- Closes a hobby servo's gearbox, carries its output shaft and mounts it. IP67. X from the case's middle, Z from the servo's bottom, mm.
- Chassis: four 4.5 holes, 48.5 x 10, face Z 25.5.
- Case below: 40 x 20, face Z 21.2, sealed by a 0.7 cord. Four 2 mm tapping screws at ±17.8, ±7.8, tips Z 27.
- Gear deck to hold down: eight-sided rim, half width 8.6 about X ±10, top Z 23.
- Wheels: 16.6 across at X -10 to Z 30.3; 14.9 at X 1 to Z 33.4, hub sunk to 32.4; 15.8 at X 10.2 to Z 25, its pinion to 33.5.
- Pins, 1.5: tops Z 34.1 at X 1, Z 35.1 at X 10.2.
- Output: bush 6 x 10 x 2.5 from Z 33.6, 55 N; seal ring 6 x 1.2 above; shaft 5.95; horn from Z 38.1.
- Output lug, 30° wide, toward -X at mid travel, radius 4.8 to 7, Z 30.3 to 32.3: stop it 100° each way, 0.34 N m.
- Label 16.4 x 10.2 on top.
- 200,000 a year.

So many seats in one part call for moulding. Glass-filled PBT is stiff and holds a screw thread. The tool parts under the flanges. Bush seat, seal gland and pin sockets all stand on one core, which keeps them in line.

The gear room has 8.58 mm half width, leaving 1.4 mm of wall at the flanges. Its round ends leave ledges that hold the deck down.

The bush presses on six ribs, 0.1 mm tight, that crush instead of straining the boss. Above it the 7.9 mm gland squeezes the ring by 19 %, and the bush shuts the ring in. Blind 1.51 mm sockets steady the pins without opening a path for water.

Two ribs, 1.6 mm thick, meet the lug at 100°. At 6.2 mm radius they take 0.34 / 0.0062 = 55 N.

The seam gland is 0.54 mm deep, for 23 % squeeze. Screw pilots are 1.7 mm. The flanges are 3.5 mm thick, and the label lies in a 0.2 mm recess.

CAD program (CadQuery, mm):

```python
"""Gear cover."""

from math import pi, radians, tan
import cadquery as cq

CASE_L, CASE_W, CASE_R = 40, 20, 0.8
UPPER_SEAM = 21.2
DRAFT, ROOM_DRAFT, CORE_DRAFT = 1, 0.8, 0.6
WALL, INNER_R = 1.2, 0.4
LEAD_IN = 0.3
SCREW_X, SCREW_Y = 17.8, 7.8
SCREW_L = 25
SCREW_HOLE = 2.2
SCREW_PILOT = 1.7
SCREW_PLACES = [(i * SCREW_X, j * SCREW_Y) for i in (-1, 1) for j in (-1, 1)]
GLAND_H = 0.54
GLAND_OUT = 9.45
OCTAGON_CORE = 5.8  # half width at which the corner radii would vanish
SHAFT_GLAND_D = 7.9
SHAFT_GLAND_H = 1.35
SHAFT_GLAND_MOUTH = (8.5, 0.4)  # the lead-in, wider than the free ring: across, deep
OUTPUT_X = -10
CENTRE_X, OUTER_X = 1, 10.2  # the two gear pins
FACE_1, FACE_2, FACE_3, FACE_4 = 1, 1.5, 2.8, 5
WHEEL_GAP, END_PLAY, HUB_RISE = 0.3, 0.1, 0.1  # the gap between wheels outlasts the end play of both
WHEEL_1_Z = 22.2
WHEEL_2_Z = WHEEL_1_Z + FACE_1 + WHEEL_GAP
WHEEL_4_Z = WHEEL_2_Z + FACE_2 + WHEEL_GAP
WHEEL_3_Z = WHEEL_4_Z + FACE_4 + WHEEL_GAP
TRAIN_TOP = WHEEL_3_Z + FACE_3 + HUB_RISE
WEB = 1.5  # of the cored wheels
HUB_3_TOP = WHEEL_3_Z + WEB + 0.3  # sunk in its wheel, so that the cover's boss takes more of the pin
CENTRE_PIN_L = 13.8
OUTER_PIN_L = 9.8
CENTRE_PIN_Z, OUTER_PIN_Z = 20.3, 25.3
PIN_SOCKET = 1.51
PIN_BOSS_D = 4
PIN_BOSS_TOP, SOCKET_LEAD_IN, PIN_END_PLAY = 35.4, 0.4, 0.15  # the sockets' floors shut the pins in
TRAVEL, OVERTRAVEL = 90, 10  # the controller's range each way from centre, and how far beyond it the stops lie
LUG_ANGLE = 30
STOP_R, STOP_W = 5.4, 1.6
BUSH_D = 10
BUSH_L = 2.5
BUSH_SEAT, CRUSH_RIBS, CRUSH_D, CRUSH = 10.1, 6, 1, 0.1  # ribs in the seat, and their interference
BUSH_Z = TRAIN_TOP + END_PLAY
FLANGE_Z, FLANGE_T, FLANGE_L, FLANGE_W = 25.5, 3.5, 55.6, 18
MOUNT_L, MOUNT_W, MOUNT_D, MOUNT_SLOT = 48.5, 10, 4.5, 2.4
RIB_L, RIB_H, RIB_W = 4.8, 1.8, 1.6
PARTING_STEP = 0.05
POCKET_X, POCKET_L, POCKET_W, POCKET_DEPTH = (CASE_L + FLANGE_L) / 4, 5.4, 3, 2
SHOULDER_Z, SHOULDER_FALL, ROOF_Z, ROOF_R, EDGE_R = 34, 0.5, 36, 1.2, 0.3
ROOF_FOOT, ROOF_TOP = (-19.3, 11.9, 17.7), (-18.1, 10, 17.3)  # from x, to x, width
GROOVES, GROOVE_X, GROOVE_PITCH, GROOVE_W, GROOVE_Y, GROOVE_DEPTH = 5, -13.7, 4.2, 2.2, 6, 0.3
PAD_Z, PAD_FOOT, PAD_TOP = 36.6, (-3, 17.9, 13.4), (-2.3, 15.8, 11.4)
LABEL_X = 6.6
LABEL_L = 16.4
LABEL_W = 10.2
LABEL_RECESS = 0.2
BOSS_D, BOSS_RIM_Z, BOSS_TOP_D, BOSS_Z, BOSS_HOLE = 13.2, 36.6, 9, 38, 6.2
COVER_PILOT, COVER_ROOM, COVER_CEILING = 8.62, 8.58, 32.7
ROOF_ROOM, ROOF_ROOM_END, ROOF_CEILING, PAD_ROOM = 7.7, 9.7, 34.7, (-1, 14.6, 9.4)
RIM_TOP = 23
BEVEL_H = 2
PILOT_TOP = BEVEL_H + SCREW_L + 0.5  # above this the screw pilots only core the corners


def level(z, down=False):
    """The workplane at height z, facing up or down."""
    return cq.Workplane(cq.Plane((0, 0, z), (1, 0, 0), (0, 0, -1 if down else 1)))


def lean(height, angle=DRAFT):
    """What a drafted wall loses over that height."""
    return height * tan(radians(angle))


def oblong(length, width, radius=0, at=((0, 0),)):
    outline = cq.Sketch().push(at).rect(length, width).reset()
    if radius:
        outline = outline.vertices().fillet(radius).reset()
    return outline


def span(size, radius=0):
    """A rectangle on the centre line: size is (from x, to x, width)."""
    return oblong(size[1] - size[0], size[2], radius, [((size[0] + size[1]) / 2, 0)])


def frustum(bottom, foot, top, head, radius=0):
    """Straight-sided block between two spans."""
    raised = span(head, radius).moved(cq.Location((0, 0, top - bottom)))
    return level(bottom).placeSketch(span(foot, radius), raised).loft(ruled=True)


def octagon(half):
    """The eight-sided outline that passes inside the screws."""
    flat = half * tan(pi / 8)
    upper = [(half - OUTPUT_X, flat), (flat - OUTPUT_X, half), (OUTPUT_X - flat, half), (OUTPUT_X - half, flat)]
    points = upper + [(x, -y) for x, y in reversed(upper)]
    return cq.Sketch().polygon(points + points[:1]).vertices().fillet(max(half - OCTAGON_CORE, 0.5)).reset()


def turned(points, x=0):
    """A half section (radius, z) revolved about the upright axis through x."""
    return cq.Workplane("XZ", origin=(x, 0, 0)).polyline(points).close().revolve(360, (0, 0, 0), (0, 1, 0))


flange_top = FLANGE_Z + FLANGE_T
mounts = [(i * MOUNT_L / 2, j * MOUNT_W / 2) for i in (-1, 1) for j in (-1, 1)]
sockets = [(CENTRE_X, HUB_3_TOP + END_PLAY, CENTRE_PIN_Z + CENTRE_PIN_L), (OUTER_X, TRAIN_TOP + END_PLAY, OUTER_PIN_Z + OUTER_PIN_L)]

# Shell, drafted both ways from the parting line under the flanges
cover = (
    level(FLANGE_Z)
    .placeSketch(oblong(CASE_L - 2 * PARTING_STEP, CASE_W - 2 * PARTING_STEP, CASE_R))
    .extrude(SHOULDER_Z - FLANGE_Z, taper=CORE_DRAFT)
)
fall = (
    cq.Workplane("XZ")
    .polyline([(ROOF_FOOT[1], SHOULDER_Z), (CASE_L / 2, SHOULDER_Z - SHOULDER_FALL), (CASE_L / 2, SHOULDER_Z)])
    .close()
    .extrude(CASE_W / 2, both=True)
)
cover = (
    cover.cut(fall)
    .edges()
    .filter(lambda e: e.BoundingBox().zmin > flange_top and abs(e.Center().x - ROOF_FOOT[1]) > 0.1)
    .fillet(EDGE_R)
)
cover = cover.union(
    level(FLANGE_Z, down=True).placeSketch(oblong(CASE_L, CASE_W, CASE_R)).extrude(FLANGE_Z - UPPER_SEAM, taper=CORE_DRAFT)
)

# Flanges with slotted holes, cored from below, and their ribs
flanges = (
    level(FLANGE_Z)
    .placeSketch(oblong(FLANGE_L, FLANGE_W, 0.5))
    .extrude(FLANGE_T, taper=DRAFT)
    .faces(">Z")
    .edges()
    .fillet(EDGE_R)
)
slot_l = FLANGE_L - MOUNT_L
slots = [(x + slot_l / 2 * (1 if x > 0 else -1), y) for x, y in mounts]
hole = cq.Solid.makeCone(MOUNT_D / 2, MOUNT_D / 2 + lean(FLANGE_T), FLANGE_T)
hole_mouth = cq.Solid.makeCone(MOUNT_D / 2 - 0.2, MOUNT_D / 2 + 0.4, 0.4)
flanges = (
    flanges
    .cut(level(flange_top, down=True).placeSketch(oblong(slot_l, MOUNT_SLOT, at=slots)).extrude(FLANGE_T, taper=DRAFT))
    .cut(level(FLANGE_Z).pushPoints(mounts).eachpoint(lambda loc: hole.moved(loc), True))
    .cut(level(flange_top - 0.4).pushPoints(mounts).eachpoint(lambda loc: hole_mouth.moved(loc), True))
    .cut(
        level(FLANGE_Z)
        .placeSketch(oblong(POCKET_L, POCKET_W, CASE_R, [(-POCKET_X, 0), (POCKET_X, 0)]))
        .extrude(POCKET_DEPTH, taper=DRAFT)
    )
)
cover = cover.union(flanges)

root, toe = CASE_L / 2 - 0.5, CASE_L / 2 + RIB_L
rib_top = cq.Vector(root, 0, flange_top + RIB_H)
rib_root = cq.Vector(root, 0, flange_top)
rib_toe = cq.Vector(toe, 0, flange_top)
rib_outline = cq.Wire.assembleEdges([
    cq.Edge.makeLine(rib_top, rib_root),
    cq.Edge.makeLine(rib_root, rib_toe),
    cq.Edge.makeTangentArc(rib_top, cq.Vector(1, 0, -0.05), rib_toe),
])
rib = cq.Workplane("XZ").newObject([rib_outline]).toPending().extrude(RIB_W / 2, both=True)
cover = cover.union(rib).union(rib.mirror("YZ"))

# Roof with its cross grooves, which run over the edge and down to the shoulder
roof = (
    frustum(SHOULDER_Z, ROOF_FOOT, ROOF_Z, ROOF_TOP)
    .faces(">Z")
    .edges("|Y")
    .fillet(ROOF_R)
    .edges()
    .filter(lambda e: abs(e.Center().y) > 1 and e.Center().z > SHOULDER_Z + 0.1)
    .chamfer(0.2)
)
groove = (
    cq.Workplane("YZ", origin=(GROOVE_X, 0, 0))
    .polyline([(GROOVE_Y, ROOF_Z), (GROOVE_Y, ROOF_Z - GROOVE_DEPTH), (ROOF_TOP[2] / 2 - GROOVE_DEPTH, ROOF_Z - GROOVE_DEPTH),
               (ROOF_FOOT[2] / 2 - GROOVE_DEPTH, SHOULDER_Z), (CASE_W / 2, SHOULDER_Z), (CASE_W / 2, ROOF_Z)])
    .close()
    .extrude(GROOVE_W / 2, both=True)
)
for k in range(GROOVES):
    cutter = groove.translate((k * GROOVE_PITCH, 0, 0))
    roof = roof.cut(cutter).cut(cutter.mirror("XZ"))
cover = cover.union(roof)

# Label pad and output boss
cover = cover.union(frustum(SHOULDER_Z - SHOULDER_FALL, PAD_FOOT, PAD_Z, PAD_TOP, 0.4))
cover = cover.cut(
    level(PAD_Z, down=True).placeSketch(oblong(LABEL_L + 0.4, LABEL_W + 0.4, 0.4, [(LABEL_X, 0)])).extrude(LABEL_RECESS)
)
boss = (
    turned([(0, ROOF_CEILING), (BOSS_D / 2 + 0.05, ROOF_CEILING), (BOSS_D / 2 - 0.05, BOSS_RIM_Z),
            (BOSS_TOP_D / 2, BOSS_Z), (0, BOSS_Z)], OUTPUT_X)
    .edges("%CIRCLE")
    .filter(lambda e: e.Center().z > ROOF_CEILING + 0.1)
    .fillet(0.8)
)
cover = cover.union(boss)

# Gland, pilot for the deck, and the gear room, whose round ends leave ledges that hold the deck down
cover = cover.cut(level(UPPER_SEAM).placeSketch(octagon(GLAND_OUT)).extrude(GLAND_H))
cover = cover.cut(level(UPPER_SEAM).placeSketch(octagon(COVER_PILOT)).extrude(RIM_TOP - UPPER_SEAM, taper=CORE_DRAFT))
gear_room = level(RIM_TOP).slot2D(2 * (COVER_ROOM - OUTPUT_X), 2 * COVER_ROOM)
roof_room = (
    level(COVER_CEILING)
    .moveTo(OUTPUT_X, -ROOF_ROOM)
    .lineTo(ROOF_ROOM_END - 1, -ROOF_ROOM)
    .tangentArcPoint((1, 1))
    .lineTo(ROOF_ROOM_END, ROOF_ROOM - 1)
    .tangentArcPoint((-1, 1))
    .lineTo(OUTPUT_X, ROOF_ROOM)
    .threePointArc((OUTPUT_X - ROOF_ROOM, 0), (OUTPUT_X, -ROOF_ROOM))
    .close()
)
pad_room = level(COVER_CEILING).placeSketch(span(PAD_ROOM, 1))
for outline, depth in ((gear_room, COVER_CEILING - RIM_TOP),
                       (roof_room, ROOF_CEILING - COVER_CEILING),
                       (pad_room, PAD_Z - LABEL_RECESS - WALL - COVER_CEILING)):
    cover = cover.cut(outline.extrude(depth, taper=ROOM_DRAFT).faces(">Z").edges().fillet(INNER_R))

# Bush housing, pin bosses and the two stop ribs
cover = cover.union(
    level(ROOF_CEILING + 0.2, down=True)
    .pushPoints([(OUTPUT_X, 0)])
    .circle(BUSH_D / 2 + WALL)
    .extrude(ROOF_CEILING + 0.2 - BUSH_Z, taper=DRAFT)
)
for x, mouth, _ in sockets:
    cover = cover.union(
        level(PIN_BOSS_TOP, down=True).pushPoints([(x, 0)]).circle(PIN_BOSS_D / 2).extrude(PIN_BOSS_TOP - mouth, taper=DRAFT)
    )
for reach, bottom, top in ((COVER_ROOM, WHEEL_3_Z, COVER_CEILING), (ROOF_ROOM, COVER_CEILING, ROOF_CEILING)):
    height = top + 0.2 - bottom
    stop = (
        cq.Workplane("XY")
        .box(reach, STOP_W, height, centered=False)
        .translate((STOP_R, -STOP_W, bottom))
        .rotate((0, 0, 0), (0, 0, 1), 180 - TRAVEL - OVERTRAVEL - LUG_ANGLE / 2)
        .translate((OUTPUT_X, 0, 0))
        .intersect(level(bottom).rect(CASE_L, 2 * (reach + 0.2)).extrude(height))
    )
    cover = cover.union(stop).union(stop.mirror("XZ"))

# Bush seat with its crush ribs, shaft ring gland, pin sockets and screw pilots
seat, gland_z = BUSH_SEAT / 2, BUSH_Z + BUSH_L
cover = cover.cut(
    turned([(0, BUSH_Z), (seat + 0.2, BUSH_Z), (seat, BUSH_Z + LEAD_IN), (seat, gland_z), (SHAFT_GLAND_MOUTH[0] / 2, gland_z),
            (SHAFT_GLAND_D / 2, gland_z + SHAFT_GLAND_MOUTH[1]), (SHAFT_GLAND_D / 2, gland_z + SHAFT_GLAND_H),
            (BOSS_HOLE / 2, gland_z + SHAFT_GLAND_H), (BOSS_HOLE / 2, BOSS_Z), (0, BOSS_Z)], OUTPUT_X)
)
cover = cover.union(
    level(BUSH_Z + LEAD_IN)
    .center(OUTPUT_X, 0)
    .polarArray((BUSH_D - CRUSH + CRUSH_D) / 2, 0, 360, CRUSH_RIBS)
    .circle(CRUSH_D / 2)
    .extrude(BUSH_L - LEAD_IN)
)
for x, mouth, pin_top in sockets:
    cover = (
        cover.copyWorkplane(level(mouth, down=True))
        .pushPoints([(x, 0)])
        .cskHole(PIN_SOCKET, PIN_SOCKET + 2 * SOCKET_LEAD_IN, 90, pin_top + PIN_END_PLAY - mouth)
    )
cover = (
    cover.copyWorkplane(level(UPPER_SEAM, down=True))
    .pushPoints(SCREW_PLACES)
    .cskHole(SCREW_PILOT, SCREW_HOLE, 60, PILOT_TOP - UPPER_SEAM)
)
cover = cover.cut(
    level(PILOT_TOP)
    .pushPoints(SCREW_PLACES)
    .circle(SCREW_PILOT / 2)
    .extrude(COVER_CEILING - SHOULDER_FALL - PILOT_TOP, taper=DRAFT)
)

result = cover
```
